Between a robot's elbow reducer and its motor a part is needed that holds the motor true to the reducer and keeps the grease in. Depths count from the elbow housing's outer face, which has a 113 mm bore and five M6 threads on a 130 mm circle. The reducer's ground register, 106 mm in diameter, lies 31 to 36 mm deep. The motor's face must stand 12 mm outside; it has an 88 mm square frame, an 80 mm spigot 3 mm high and four M6 screws on 100 mm. Its input gear's sleeve, 30 mm in diameter, turns at 3,000 rpm and may run at most 0.02 mm off the axis. Peak motor torque is 9.6 N m. Grease has to be filled from outside, and two motor leads need a clip beside the motor. Sixty a year.

The gear's position decides the shape. If the part centred in the housing, two fits instead of one would stand between it and the reducer. Instead a thin skirt reaches 35.5 mm deep and centres on the reducer's own register. With 0.02 mm of play there and 0.02 at the motor's spigot, the fits alone would put the gear 0.01 + 0.01 = 0.02 mm off and use up all that is allowed; any run-out of the motor's shaft would then break the limit. So both seats are bored at most 0.01 mm over the measured register and spigot, which puts the gear at most 0.005 + 0.005 = 0.01 mm off. I draw them at 105.99 and 79.99 mm, for a register and a spigot 0.02 mm under their nominal sizes. Each adapter so stays with the reducer and motor it was bored for.

That leaves 0.01 mm for the shaft's run-out, the sleeve's fit on it and any error between the two seats, which are turned from opposite sides. What these three take together is still to be measured on the sleeve; until then the limit isn't shown to be met.

The outside has 0.16 mm of play in the 113 mm bore, so the two fits don't fight. An O-ring there seals the grease.

All these seats are round and share one axis, so I turn the part from 6061-T6. The flange is 144 mm across and 12 mm thick. The middle is 22 mm thick, 18.5 mm under the motor's spigot, and holds a 30 × 42 × 7 mm lip seal and M6 threads 13 mm deep for the motor. An M6 grease port lies 6 mm outside the motor's frame, with an M4 thread for the clip further out.

The part in OpenSCAD (millimetres):

```openscad
// Elbow adapter.

$fn = 96;

LEAD_IN = 0.5;
WIDE_PLAY = 0.16;
SEAT_UNDER = 0.01;  // off the diameters of both centring seats; register and spigot are 0.02 under, so 0.01 of play is left. Bore to the measured pieces
PITCH = [[3, 0.5], [4, 0.7], [5, 0.8], [6, 1], [8, 1.25], [10, 1.5], [12, 1.75], [14, 1.5]];  // coarse, but for M14
TAP_DRILL = [[3, 2.5], [4, 3.3], [5, 4.2], [6, 5], [8, 6.8], [10, 8.5], [12, 10.2], [14, 12.5]];
CLEARANCE = [[3, 3.4], [4, 4.5], [5, 5.5], [6, 6.6], [8, 9], [10, 11]];
DRILL_POINT = 140;
GROOVE_DEPTH = 1.6;
GROOVE_WIDTH = 2.8;
eps = 0.01;

// The motor
SERVO_FRAME = 88;
SERVO_SPIGOT = 80;
SERVO_CIRCLE = 100;
SERVO_SCREW = 6;
SPIGOT_HEIGHT = 3;

// The cycloidal reducer
RV_PILOT = 113;
RV_LENGTH = 62;
RV_CASE_REGISTER = RV_PILOT - 7;  // the ground step at the case's back that centres the motor
RV_REGISTER = 5;

INPUT_SEAL = [30, 42, 7];
CARRIER_Y = -58;  // the reducer's output face, on the scale that has the housing's outer face at DRUM_FAR
ADAPTER_THICK = 12;
ADAPTER_PILOT = 10;
ADAPTER_GROOVE = -5;
DRUM_FAR = 35;
ELBOW_ADAPTER = 144;
ELBOW_ADAPTER_CIRCLE = 130;

// z = 0 lies on the housing.
seal_top = INPUT_SEAL[2] - ADAPTER_PILOT;
skirt = CARRIER_Y + RV_LENGTH - RV_REGISTER + 0.5 - DRUM_FAR;
seal_r = INPUT_SEAL[1] / 2;
register_r = (RV_CASE_REGISTER - SEAT_UNDER) / 2;
pilot_r = (RV_PILOT - WIDE_PLAY) / 2;
groove_r = RV_PILOT / 2 - GROOVE_DEPTH;
spigot_r = (SERVO_SPIGOT - SEAT_UNDER) / 2;
spigot_floor = ADAPTER_THICK - SPIGOT_HEIGHT - 0.5;

// Half the section, from [radius, z] or [radius, z, chamfer].
ELBOW_ADAPTER_PROFILE = [
    [seal_r, -ADAPTER_PILOT, LEAD_IN],
    [register_r, -ADAPTER_PILOT],
    [register_r, skirt, LEAD_IN],
    [pilot_r, skirt, 1],
    // the O-ring's groove
    [pilot_r, ADAPTER_GROOVE - GROOVE_WIDTH / 2],
    [groove_r, ADAPTER_GROOVE - GROOVE_WIDTH / 2],
    [groove_r, ADAPTER_GROOVE + GROOVE_WIDTH / 2],
    [pilot_r, ADAPTER_GROOVE + GROOVE_WIDTH / 2],
    [pilot_r, 0],
    [ELBOW_ADAPTER / 2, 0, LEAD_IN],
    [ELBOW_ADAPTER / 2, ADAPTER_THICK, 1],
    [spigot_r, ADAPTER_THICK, LEAD_IN],
    [spigot_r, spigot_floor],
    [17, spigot_floor],
    [17, seal_top],
    [seal_r, seal_top]
];

function toward(a, b, distance) =
    let (from = [a[0], a[1]], step = [b[0], b[1]] - from)
    from + step * distance / norm(step);

function chamfered(points) = [
    for (i = [0 : len(points) - 1])
        let (
            n = len(points),
            before = points[(i + n - 1) % n],
            here = points[i],
            after = points[(i + 1) % n]
        )
        each len(here) > 2
            ? [toward(here, before, here[2]), toward(here, after, here[2])]
            : [here]
];

module ring(count, circle, start = 0) {
    for (k = [0 : count - 1])
        rotate([0, 0, start + 360 * k / count])
            translate([circle / 2, 0, 0])
                children();
}

// A screw's clearance hole, down through the metal from z = 0.
module clear(size, depth) {
    translate([0, 0, -depth - 0.5])
        cylinder(d = lookup(size, CLEARANCE), h = depth + 0.5 + eps);
}

// A tapped hole down from z = 0, drawn at the thread's diameter.
// deeper: the tap drill breaks through at this depth.
module tapped(size, depth, deeper = 0) {
    r = size / 2;
    tip = lookup(size, TAP_DRILL) / 2;
    drilled = deeper > 0 ? deeper : depth + 2.5 * lookup(size, PITCH);
    rotate_extrude()
        polygon([
            [0, eps],
            [r, eps],
            [r, -depth],
            [tip, -depth],
            [tip, -drilled],
            [0, -drilled - tip / tan(DRILL_POINT / 2)]
        ]);
}

difference() {
    rotate_extrude($fn = 360)
        polygon(chamfered(ELBOW_ADAPTER_PROFILE));

    translate([0, 0, ADAPTER_THICK]) {
        // Its own screws
        ring(5, ELBOW_ADAPTER_CIRCLE)
            clear(6, ADAPTER_THICK);

        // The motor's
        ring(4, SERVO_CIRCLE, 45)
            tapped(SERVO_SCREW, SERVO_SCREW + 7);

        // The grease port
        translate([-SERVO_FRAME / 2 - 6, 0, 0])
            tapped(6, 10, deeper = ADAPTER_THICK + ADAPTER_PILOT + 0.5);

        // A cable clip's screw
        translate([-ELBOW_ADAPTER_CIRCLE / 2, 0, 0])
            tapped(4, 8);
    }
}
```
